A palletizing robot's elbow reducer stands in a round housing at the arm's tip, 270 mm across inside. This part holds it there.

- The reducer's flange is 250 mm across, with a 215 mm pilot below it and 11 mm holes on a 233 mm circle, 22.5° apart. A motor, on the side away from the arm, covers two of the sixteen holes.
- The flange's underside lies 26 mm above the top of the forearm, which turns below and must stay clear.
- Load and forearm hang from the reducer: 1.7 kN, with a tilt of 2,150 N·m in motion and a torque of 1,500 N·m.
- The reducer's axis must stand true to the arm's guide seats.
- To set the axis's zero, a 6 mm pin is pushed up from the forearm, 128 mm from the axis and, seen from above, 14° counterclockwise from the motor's middle.
- 120 a year.

The weight presses the reducer's flange down, so a ring below it carries the load directly and the screws hold only tilt and torque. With 14 usable places, 2,150 N·m pulls about 3 kN on the most loaded screw, which M10 takes easily.

The ring is laser cut from S235, 269.6 mm across, and welded into the housing. It is 20 mm thick under the flange. That gives the M10 threads depth and leaves 6 mm over the forearm. A rim 5 mm higher surrounds the flange, in a recess 252 mm across.

Welding would pull a finished seat out of true. Recess and bore are therefore milled after the arm is stress relieved, square to the guide seats. The bore is 215.1 mm, 0.1 mm over the pilot's nominal size, with a 0.8 mm lead-in. A blind 6 mm hole from below takes the setting pin.

CAD program (FreeCAD, mm):

```python
"""Elbow seat. Its underside lies on z = 0, 6 mm over the forearm; the motor stands toward -y, away from the arm."""

import math
import FreeCAD as App
import Part
from FreeCAD import Vector

MILLED_FIT = 0.1  # play of a pilot that is milled, or that enters a milled seat
WELD_FIT = 0.4  # play of a disc that is welded into a shell
LEAD_IN = 0.8
HOUSING_D = 290
HOUSING_WALL = 10
SEAT_T, SEAT_RECESS, SEAT_PLAY = 20, 5, 2  # the reducer's flange lies in a recess that is milled after welding
REDUCER_D, REDUCER_PILOT, REDUCER_CIRCLE, REDUCER_BOLTS = 250, 215, 233, 16  # size 100C hollow cycloidal reducer
MASTER_PIN = 6
ELBOW_MASTER = (128, 14)
ELBOW_SERVO_FRAME = 100
DOWEL_SEAT, DOWEL_DRILL = 13, 13.5  # depths of a blind dowel hole


def polar(radius, angle):
    return radius * math.cos(math.radians(angle)), radius * math.sin(math.radians(angle))


def circle_of(d, count, start=0):
    return [polar(d / 2, start + 360 * k / count) for k in range(count)]


def holes(points, d, depth):
    return [Part.makeCylinder(d / 2, depth, Vector(x, y, 0)) for x, y in points]


def blind_holes(points, d, depth):
    """They end in the drill's point."""
    tips = [Part.makeCone(d / 2, 0, 0.3 * d, Vector(x, y, depth)) for x, y in points]
    return holes(points, d, depth) + tips


def dowel_seat(points, d):
    return holes(points, d, DOWEL_SEAT) + blind_holes(points, d - 0.2, DOWEL_DRILL)


def seat_ring(d, flange, bore):
    outer, recess, inner = (d - WELD_FIT) / 2, (flange + SEAT_PLAY) / 2, bore / 2
    section = Part.makePolygon([
        Vector(inner, 0, 0),
        Vector(outer, 0, 0),
        Vector(outer, 0, SEAT_T + SEAT_RECESS),
        Vector(recess, 0, SEAT_T + SEAT_RECESS),
        Vector(recess, 0, SEAT_T),
        Vector(inner + LEAD_IN, 0, SEAT_T),
        Vector(inner, 0, SEAT_T - LEAD_IN),
        Vector(inner, 0, 0),
    ])
    return Part.Face(section).revolve(Vector(0, 0, 0), Vector(0, 0, 1), 360)


REDUCER_SCREWS = [(x, y) for x, y in circle_of(REDUCER_CIRCLE, REDUCER_BOLTS, 180 / REDUCER_BOLTS) if y > 0 or abs(x) > ELBOW_SERVO_FRAME / 2]  # none under the motor
ELBOW_SEAT = (HOUSING_D - 2 * HOUSING_WALL, REDUCER_D, REDUCER_PILOT + MILLED_FIT)
ELBOW_DATUM = [polar(ELBOW_MASTER[0], ELBOW_MASTER[1] - 90)]

seat = seat_ring(*ELBOW_SEAT)
for tool in holes(REDUCER_SCREWS, 10, SEAT_T) + dowel_seat(ELBOW_DATUM, MASTER_PIN):
    seat = seat.cut(tool)

result = seat.removeSplitter()
Part.show(result)
```
